Two parallel steel plates form the tail of a lifting arm, and an air cylinder pulls on a pin between them. Something must hold the plates apart and tie them together.

- Plates: 15 mm thick, inner faces 60 mm apart.
- Each has a 25.4 mm hole at both places where they are tied, 168 and 640 mm behind the arm's pivot.
- The cylinder pulls with up to 8.6 kN in the plane of the plates, 305 mm behind the pivot. The ties keep the plates from spreading or leaning.
- The joint is permanent, and nothing may stand out beyond the plates' outer faces.
- 160 a year, for indoor use.

One turned piece does both jobs. Its middle is 40 mm in diameter and exactly 60 mm long, so its two shoulders set the gap without a fixture. Each shoulder bears on a ring about 7 mm wide round the plate's hole.

The ends are 25 mm in diameter and enter the 25.4 mm holes, which places both plates before welding. They are 12 mm long in 15 mm plates. The 3 mm that remain form a pocket for a plug weld, which can finish flush with the outer face. A 1 mm chamfer leads each end in.

The material is S235 bar, which welds well to the plates. It is turned in two set-ups, one for each end, and painted with the arm. A 14 mm bore runs through it.

CAD program (CadQuery, mm):

```python
"""Tail spacer."""

import cadquery as cq

EDGE = 1  # lead-in chamfer
LINK = 60
TAIL_T = 15
TAIL_SPACER_D = 40
TAIL_SPACER_BORE = 14
TAIL_HOLE = 25

half = LINK / 2 + TAIL_T - 3  # its ends lie sunk, for plug welds
spigots = (
    cq.Workplane("XY")
    .circle(TAIL_HOLE / 2)
    .extrude(half, both=True)
    .faces("<Z or >Z")
    .edges()
    .chamfer(EDGE)
)
result = (
    cq.Workplane("XY")
    .circle(TAIL_SPACER_D / 2)
    .extrude(LINK / 2, both=True)
    .union(spigots)
    .cut(cq.Workplane("XY").circle(TAIL_SPACER_BORE / 2).extrude(half, both=True))
)
```
